This piece closes the nose of a mains device and is its touch surface. Depths run from the housing's front edge, other sizes from the nose's middle, seen from the front.

- Housing: 18 x 45 mm outside, 16 mm between sides, narrowing to 15.7 at 14.6 deep; open above and below. Side slots 6.2 deep-wise x 1.2, centred 7.9 deep, 21 above and below.
- End covers: hold down their ledges, 14.6 deep, just inside the top and bottom edges.
- Circuit board: face 3.2 deep, 40 high, 13.2 wide, widening to 14.6 within the middle 32; keep it from moving forward.
- Touch spring: 7 mm across, 0.4 wire, 4 long when fitted, 2.1 left and 13.9 below. Senses through 2 mm of plastic at most.
- Light guide: peg 1.48 x 2.18, pressed in 6.8 right and 17.5 below.
- Live parts lie behind; V-0.
- Fitted by a straight push, without tools; 100 N upward in use.
- 100,000 a year.

A finger must be sensed through the front while mains parts sit behind it, so the face is solid PC-ABS V0, 1.5 mm thick. The cap is injection moulded.

A sleeve runs 14.6 mm into the housing. It closes the nose above and below, backs the side seams, and its end holds the covers' ledges down. Over the board's wide middle, the sleeve's sides stop 0.1 mm before the board and keep it back.

Four barbs snap into the side slots. Each reaches about 0.8 mm past the housing's inner face, with a long ramp for the push and 0.2 mm of play at the catch. They are the weak point under the 100 N push, which needs a test.

A ring 6 mm across and 1 mm high centres the touch spring from inside. The window is 1.4 x 2.1 mm, 0.08 mm tight on the peg. The sleeve is cut away behind it for the guide. Four small pry notches sit beside the barbs.

CAD program (build123d, mm):

```python
"""Front cap. Drawn in its place on the body (the housing), whose back is y = 0 and whose front edge is y = SEAM = -63.2.
Depth runs toward +y; x is to the right and z up from the nose's middle, seen from the front."""

from math import radians, tan
from build123d import *

WIDTH = 18
DEPTH = 65.5
NOSE = 45
DRAFT, PLAY, RUN_PLAY = 0.5, 0.1, 0.2
SLOPE = tan(radians(DRAFT))
WALL, SIDE_WALL = 1.5, 1                        # the sides thicken toward the back with the core's draft
STEP_D = 20.8
SLOT_Y, SLOT_Z, SLOT_L, SLOT_W = -55.3, 21, 6.2, 1.2
INSIDE_R = WALL / 2                             # where two walls meet
LEAD = 0.3                                      # chamfer of edges that must find their way in assembly
FLOOR = -5.5
BACK = FLOOR - WALL                             # inner face of the back wall
FRONT_FACE = BACK - 2 * STEP_D
CAP_IN = WALL - DEPTH                           # inner face of the cap
SEAM = CAP_IN + 0.8                             # where its rim meets the body
MOUTH_X = WIDTH / 2 - SIDE_WALL                         # inner face of the sides at the seam,
PANEL_GAP = 4
PANEL_END_W, PANEL_MID_H = 13.2, 32             # the board's width at its ends, and the height of its wide middle
PANEL_FACE = CAP_IN + PANEL_GAP
TOUCH_X, TOUCH_Z, TOUCH_D, TOUCH_WIRE = -2.1, -13.9, 7, 0.4
CAP_R, FLANGE_X, FLANGE_T, BARB_H, BARB_LAND = 0.6, MOUTH_X - PLAY / 2, 1.7, 0.75, 2.5
SLEEVE_X = PANEL_END_W / 2 + PLAY - PANEL_GAP * SLOPE   # inner face of the sleeve at its root
PRY_Y, PRY_L, PRY_W, PRY_DEEP = -54.5, 3, 1.1, 0.4
LAMP_X, LAMP_Z, LAMP_W, LAMP_H = 6.8, -17.5, 1.4, 2.1
SEAT_T, SEAT_H = 1.3, 1


def box(x, y, z, mode=Mode.ADD):
    """A block between two values of each coordinate."""
    with Locations((sum(x) / 2, sum(y) / 2, sum(z) / 2)):
        Box(*(abs(b - a) for a, b in (x, y, z)), mode=mode)


def across(y):
    """A sketch plane (x, z) at this depth, facing the front."""
    return Plane.XZ.offset(-y)


with BuildPart() as cap:
    with BuildSketch(across(SEAM)):
        Rectangle(WIDTH, NOSE)
    extrude(amount=SEAM + DEPTH)
    fillet(cap.edges() - cap.faces().sort_by(Axis.Y)[-1].edges(), CAP_R)
    # A sleeve closes the nose above and below, holds the covers down, and lies behind the seams and slots of the sides
    with BuildSketch(across(SEAM)):
        Rectangle(2 * FLANGE_X, NOSE)
    extrude(amount=SEAM - FRONT_FACE, taper=DRAFT)
    with BuildSketch(across(CAP_IN)):
        Rectangle(2 * SLEEVE_X, NOSE - 2 * FLANGE_T)
    extrude(amount=CAP_IN - FRONT_FACE, taper=-DRAFT, mode=Mode.SUBTRACT)
    fillet(cap.edges(Select.LAST).filter_by_position(Axis.Y, CAP_IN - PLAY, FRONT_FACE - 1), INSIDE_R)
    chamfer(cap.faces().sort_by(Axis.Y)[-1].inner_wires()[0].edges().filter_by(Axis.Z), LEAD)
    with BuildSketch(across(PANEL_FACE - PLAY)):                    # its sides end on the front board and keep it back
        Rectangle(WIDTH, PANEL_MID_H + 2 * LEAD)
    extrude(amount=PANEL_FACE - FRONT_FACE - 1, taper=-2 * DRAFT, mode=Mode.SUBTRACT)
    catch, root, tip = SLOT_Y - SLOT_L / 2 + RUN_PLAY, FLANGE_X - LEAD, MOUTH_X + BARB_H
    with BuildSketch(Plane.XY.offset(SLOT_Z - SLOT_W / 2 + PLAY)):  # barbs in the body's side slots, clear of their thin outer bars
        Polygon((root, catch), (tip, catch), (tip, catch + BARB_LAND), (root, catch + SLOT_L - RUN_PLAY), align=None)
        mirror(about=Plane.YZ)
    barbs = extrude(amount=SLOT_W - 2.5 * PLAY, mode=Mode.PRIVATE)
    add([barbs, barbs.mirror(Plane.XY)])
    with BuildSketch(across(PRY_Y)):                                # pry notches beside the barbs
        with GridLocations(2 * FLANGE_X, NOSE, 2, 2):
            Rectangle(2 * PRY_W, 2 * PRY_DEEP)
    extrude(amount=PRY_L / 2, both=True, mode=Mode.SUBTRACT)
    with BuildSketch(across(CAP_IN)):                               # spigot that centres the touch spring
        with Locations((TOUCH_X, TOUCH_Z)):
            Circle(TOUCH_D / 2 - TOUCH_WIRE - PLAY)
            Circle(TOUCH_D / 2 - TOUCH_WIRE - PLAY - SEAT_T, mode=Mode.SUBTRACT)
    extrude(amount=-SEAT_H, taper=10)
    with BuildSketch(across(CAP_IN)):                               # the light guide's way through the sleeve
        with Locations((LAMP_X, LAMP_Z)):
            Rectangle(2 * (FLANGE_X - LAMP_X), LAMP_H + 2 * RUN_PLAY)
    extrude(amount=CAP_IN - FRONT_FACE, taper=-DRAFT, mode=Mode.SUBTRACT)
    box((LAMP_X - LAMP_W / 2, LAMP_X + LAMP_W / 2), (-DEPTH, CAP_IN), (LAMP_Z - LAMP_H / 2, LAMP_Z + LAMP_H / 2), Mode.SUBTRACT)

result = cap.part
```
